The frame holds the flat filter cloth of a pool robot: woven polyester, 229 x 186 x 0.3 mm. Owners lift it out to rinse it. Datum: the seat round the dirt tray, and the tray's centre.

- Tray mouth: 235.1 x 192.1 mm.
- Side lips on the seat stand 122 mm from the centre.
- The robot's top closes 5 mm above the seat. Its 2.5 mm end walls have their outer faces 97 mm from the centre, its side walls 121.6 mm. The end walls are missing over the middle 140 mm, where the top opens out over the round axle tubes. These rise from the seat 98 mm from the centre.
- A hard case hangs 16 mm above the seat; its middle part is about 56 mm wide and 72 mm long. A plug cap, 17 mm across, hangs from its centre down to 6.5 mm.

Water flows upward. A clogged cloth sees 0.04 bar, about 170 N in all. The top must not latch if the frame lies upside down. Pool water, 5 to 45 °C; 50,000 a year.

The cloth must be held flat, sealed at its edge and kept from bulging when clogged. I mould PP over it, so cloth and frame rinse as one piece with no crevice to clean.

The frame is 242.8 x 195 mm and 5 mm high, and is trapped between seat and top along its sides and for about 50 mm at each corner. Over the middle 140 mm of each end nothing presses on it. Without a rib, a clogged cloth would lift the edge there: 0.04 bar on the outer 37 mm gives 0.15 N/mm, and with 400 mm4 and PP at 1300 MPa that is 0.3 mm with clamped ends and 1.4 mm with free ones. So an upright rib runs along each end, 89 mm from the centre, 2.4 mm thick and up to 14.5 mm high. It brings the 400 mm4 to about 1700, and the lift down to 0.07 mm and 0.34 mm. The skirt stays in the tray, but under a clogged cloth the finest dirt can still slip through the gap beside it. The end ribs pass 2.7 mm below the pump mounts, and stop 109 mm from the centre, before the frame's thin band turns its corners. Twelve windows of about 54 x 57 mm support the cloth. Between them and the rim the frame is thinned to 2.5 mm.

Stiffening it alone against 170 N would need deep bars. Instead, four more upright ribs rise to 14.5 mm. The two that cross under the case's middle touch it after 1.5 mm of bending, and the case takes the load. The ribs pass clear of the plug cap.

A skirt, 7 mm deep and 1.7 mm thick, plugs the tray with 0.5 mm to spare on each side. With the frame upside down, it strikes the top's end walls and holds the top too high to latch.

The part in CadQuery (millimetres):

```python
"""Filter frame."""

import math
import cadquery as cq

WALL = 2.5  # of the housings
DRAFT = 1
AXLE_Y = 146
TUBE_R = 50
TUBE_X = 120
TRAY_Y = AXLE_Y - TUBE_R
LIP_X = 122
FILTER_RIB, FILTER_CELL = 14.5, ((TUBE_X - 7) / 2, (TRAY_Y - 7) * 2 / 3)  # with a clogged mesh the tall ribs bear on the drive case
FILTER_H, MESH_W, MESH_L, MESH_T = 5, 2 * TUBE_X - 11, 2 * TRAY_Y - 6, 0.3
FILTER_SKIRT, FILTER_PLAY = 7, 0.45  # the skirt plugs the tray; upside down it holds the top off its catches
SKIRT_Y = 97


def lean(height, draft=DRAFT):
    return abs(height) * math.tan(math.radians(draft))


def oblong(x, y, r, z):
    sketch = cq.Sketch().rect(2 * x, 2 * y)
    if r:
        sketch = sketch.vertices().fillet(r).reset()
    return sketch.moved(cq.Location((0, 0, z)))


def block(x, y, z0, z1, r=0, draft=DRAFT):
    """A drafted block that reaches x and y to each side at z0, narrower toward z1."""
    less = lean(z1 - z0, draft)
    return (
        cq.Workplane("XY")
        .placeSketch(oblong(x, y, r, z0), oblong(x - less, y - less, r and max(r - less, 0.2), z1))
        .loft(ruled=True)
    )


def make_filter_mesh():
    return cq.Workplane("XY").rect(MESH_W, MESH_L).extrude(MESH_T).edges("|Z").fillet(3)


def filter_windows():
    """Twelve windows between the frame's ribs."""
    x, y = FILTER_CELL[0] / 2, FILTER_CELL[1] / 2
    window = block(x - 1.3, y - 1.3, FILTER_H + 1, -1, r=3).val()
    return cq.Workplane("XY").rarray(2 * x, 2 * y, 4, 3).eachpoint(lambda loc: window.moved(loc))


def make_filter_frame():
    x, y = LIP_X - 0.6, SKIRT_Y + 0.5
    frame = block(x, y, 0, FILTER_H, r=1)
    frame = frame.cut(
        block(x - 3, y - 3.2, FILTER_H, WALL, r=6).cut(block(TUBE_X - 5.7, TRAY_Y - 5.7, 0, FILTER_H + 1, r=5))
    )
    across, along = TUBE_X - WALL - FILTER_PLAY, TRAY_Y - FILTER_PLAY
    frame = frame.union(
        block(across, along, 0, -FILTER_SKIRT, r=3, draft=2).cut(block(across - 1.7, along - 1.7, -FILTER_SKIRT, 0, r=1.5))
    )
    frame = frame.cut(filter_windows()).cut(make_filter_mesh())
    for side in (-1, 1):
        frame = (
            frame
            .union(block(1.25, 1.5 * FILTER_CELL[1], FILTER_H, FILTER_RIB).translate((side * FILTER_CELL[0], 0, 0)))
            .union(block(2 * FILTER_CELL[0], 1.25, FILTER_H, FILTER_RIB).translate((0, side * FILTER_CELL[1] / 2, 0)))
            # stiffens the end, whose middle the top doesn't hold down
            .union(block(2 * FILTER_CELL[0] - 4, 1.2, FILTER_H, FILTER_RIB).translate((0, side * (TRAY_Y - 7.05), 0)))
        )
    return frame


result = make_filter_frame()
```
